- Main wall piece of a benchtop ultrasonic cleaner: front, right end, most of the left end and the right half of the rear. A separate corner piece closes the gap, from the rear's middle to 60 mm behind the left end's centre.
- Datum: centre of the plan, bench at z = 0, front at +y. The walls measure 312 x 162 mm outside.
- The top edge, at z = 306.9, carries a seal and the filled tank: about 100 N.
- A base plate closes it from below at z = 21, on M4 screws at (71, -74), (±110, 74) and (±149, 0).
- Handles at z = 227 on both ends: collar 70 x 44, 3.5 mm screws 39 either side and 4 above centre; 65 N upward each.
- Mains inlet in the rear at x = 75, z = 90: cut-out 27.5 x 40.5.
- Front: display window 72 x 24 at z = 127; keys at x = ±22 and ±42, z = 94, and x = 0, z = 82.
- Warm air must leave; drips fall from above. Openings under 4 mm.
- 3,000 a year.

The piece needs many openings but little strength, so it is 0.8 mm stainless 304, turret punched and folded. That takes no large tool, and the bare steel stands detergent without paint.

Three upright corners and the bottom flanges all share a 1 mm inside radius, so one brake set-up serves. The flanges turn in 14 mm, which puts the base screws, 7 mm from the wall's face, in their middle. Their ends are mitred so that they do not meet in the corners.

The handle windows are 0.2 mm larger all round than the collars, while the screw holes are 4.5 mm. The collar therefore lands on the window's edge before the screws take the lift.

Each end has four louvres, 60 mm long. Their hoods stand out 3.5 mm and open downward by 2.7 mm, so warm air leaves and falling drips run off. The top edge stays plain and square for the seal.

The model, in CadQuery:

```python
"""Housing."""

import math

import cadquery as cq

FOOT_H = 20
BASE_T = 1
BASE_SCREWS = [(-71, -74), (71, -74), (-110, 74), (110, 74), (-149, 0), (149, 0)]  # the base fits one way only
M4_CLEAR = 4.5
RIVET_D = 6
BASE_TOP = FOOT_H + BASE_T
HEIGHT = 310
LID_T = 0.6
TANK_T = 1
RIM_Z = HEIGHT - LID_T
SEAL_TOP = 1.5
SEAL_Z = RIM_Z - TANK_T
CASE_L, CASE_W, CASE_T, BEND_R, FLANGE, FLANGE_GAP = 312, 162, 0.8, 1, 14, 0.5
CASE_TOP = SEAL_Z - SEAL_TOP
CORNER_R = BEND_R + CASE_T
SEAM_GAP = 1.5
END_SEAM_X = 60  # a second seam at the back of the left end, as a closed wrap strikes the brake's punch
LOUVRE_L, LOUVRE_W, LOUVRE_H = 60, 7, 3.5  # hoods with flat slopes
LOUVRE_X, LOUVRE_ZS = -77, [56 + 14 * k for k in range(4)]
INLET_AT = (75, 90)
INLET_CUT = (27.5, 40.5)
HANDLE_Z = 227
HANDLE_R = 3
HANDLE_WALL = 2
POCKET_L = 66
POCKET_H = 40
COLLAR = (POCKET_L + 2 * HANDLE_WALL, POCKET_H + 2 * HANDLE_WALL)
HANDLE_CUT = [s + 0.4 for s in COLLAR]
HANDLE_SCREWS = [(-39, 4), (39, 4)]
CONTROL_Z = 110
KEYS = [(-42, -16), (-22, -16), (22, -16), (42, -16), (0, -28)]  # time and heat down and up, start
KEY_HOLE = 9
LCD_AT = (0, 17)
WINDOW_SIZE = (72, 24)
REAR, RIGHT, FRONT, LEFT = (
    cq.Location((0, 0, 0), (0, 0, 1), 90 * k)
    * cq.Location((0, -(CASE_W, CASE_L)[k % 2] / 2, 0))
    * cq.Location((0, 0, 0), (1, 0, 0), 90)
    for k in range(4)
)
SEAMS = [REAR, LEFT * cq.Location((END_SEAM_X, 0, 0))]
LOUVRES = [
    wall * cq.Location((x, z, 0))
    for wall, x in ((REAR, LOUVRE_X), (RIGHT, 0), (LEFT, 0))
    for z in LOUVRE_ZS
]
HANDLES = [wall * cq.Location((0, HANDLE_Z, 0)) for wall in (RIGHT, LEFT)]
INLET = REAR * cq.Location((*INLET_AT, 0))
CONTROLS = FRONT * cq.Location((0, CONTROL_Z, 0))


def louvre_hood():
    ends = (
        cq.Workplane("XZ")
        .polyline([
            (-LOUVRE_L / 2, 0),
            (LOUVRE_L / 2, 0),
            (LOUVRE_L / 2 - LOUVRE_H, LOUVRE_H),
            (-LOUVRE_L / 2 + LOUVRE_H, LOUVRE_H),
        ])
        .close()
        .extrude(LOUVRE_W, both=True)
    )
    return (
        cq.Workplane("YZ")
        .polyline([(-LOUVRE_W / 2, 0), (LOUVRE_W / 2, 0), (-LOUVRE_W / 2, LOUVRE_H)])
        .close()
        .extrude(LOUVRE_L / 2, both=True)
        .intersect(ends)
    )


def bottom_flange(wall, length):
    """The bend and the mitred flange below one wall."""
    span, depth = length - 2 * (CORNER_R + FLANGE_GAP), FLANGE - CORNER_R
    bend = wall * cq.Location((0, BASE_TOP + CORNER_R, -CORNER_R))
    s = math.sqrt(0.5)
    curve = (
        cq.Workplane(cq.Plane(bend * cq.Location((0, 0, 0), (0, 1, 0), 90)))
        .moveTo(-CORNER_R, 0)
        .threePointArc((-CORNER_R * s, -CORNER_R * s), (0, -CORNER_R))
        .lineTo(0, -BEND_R)
        .threePointArc((-BEND_R * s, -BEND_R * s), (-BEND_R, 0))
        .close()
        .extrude(span / 2, both=True)
    )
    flat = (
        cq.Workplane(cq.Plane(bend * cq.Location((0, 0, 0), (1, 0, 0), -90)))
        .workplane(offset=-CORNER_R)
        .polyline([(-span / 2, 0), (span / 2, 0), (span / 2 - depth, depth), (-span / 2 + depth, depth)])
        .close()
        .extrude(CASE_T)
    )
    return curve.union(flat)


def housing_wrap():
    """All four walls, parted at the seams: the small piece, then the large one."""
    hood = louvre_hood().val()
    wall_h = CASE_TOP - BASE_TOP - CORNER_R
    inside = (
        cq.Workplane("XY", origin=(0, 0, BASE_TOP + CORNER_R))
        .rect(CASE_L - 2 * CASE_T, CASE_W - 2 * CASE_T)
        .extrude(wall_h)
        .edges("|Z")
        .fillet(BEND_R)
    )
    body = (
        cq.Workplane("XY", origin=(0, 0, BASE_TOP + CORNER_R))
        .rect(CASE_L, CASE_W)
        .extrude(wall_h)
        .edges("|Z")
        .fillet(CORNER_R)
        .cut(inside)
    )

    for wall, length in ((REAR, CASE_L), (RIGHT, CASE_W), (FRONT, CASE_L), (LEFT, CASE_W)):  # mitred bottom flanges
        body = body.union(bottom_flange(wall, length))

    rivets = cq.Workplane("XY", origin=(0, 0, BASE_TOP)).pushPoints(BASE_SCREWS).circle(RIVET_D / 2).extrude(CASE_T)
    seams = cq.Workplane("XY").pushPoints(SEAMS).box(SEAM_GAP, 2 * HEIGHT, 3 * FLANGE)
    body = body.cut(rivets).cut(seams)

    hollow = hood.moved(cq.Location((0, 0, -CASE_T)))
    louvres = cq.Workplane("XY").pushPoints(LOUVRES)
    body = body.union(louvres.eachpoint(lambda loc: hood.moved(loc)))
    body = body.cut(louvres.eachpoint(lambda loc: hollow.moved(loc)))

    body = body.cut(cq.Workplane(cq.Plane(INLET)).rect(*INLET_CUT).extrude(-CASE_T))
    for handle in HANDLES:
        plane = cq.Plane(handle)
        pocket = cq.Workplane(plane).rect(*HANDLE_CUT).extrude(-CASE_T).edges("|X").fillet(HANDLE_R)
        screws = cq.Workplane(plane).pushPoints(HANDLE_SCREWS).circle(M4_CLEAR / 2).extrude(-CASE_T)
        body = body.cut(pocket).cut(screws)

    controls = cq.Plane(CONTROLS)
    window = cq.Workplane(controls).center(*LCD_AT).rect(*WINDOW_SIZE).extrude(-CASE_T)
    keys = cq.Workplane(controls).pushPoints(KEYS).circle(KEY_HOLE / 2).extrude(-CASE_T)
    body = body.cut(window).cut(keys)
    return sorted(body.solids().vals(), key=lambda solid: solid.Volume())


result = cq.Workplane(obj=housing_wrap()[1])
```
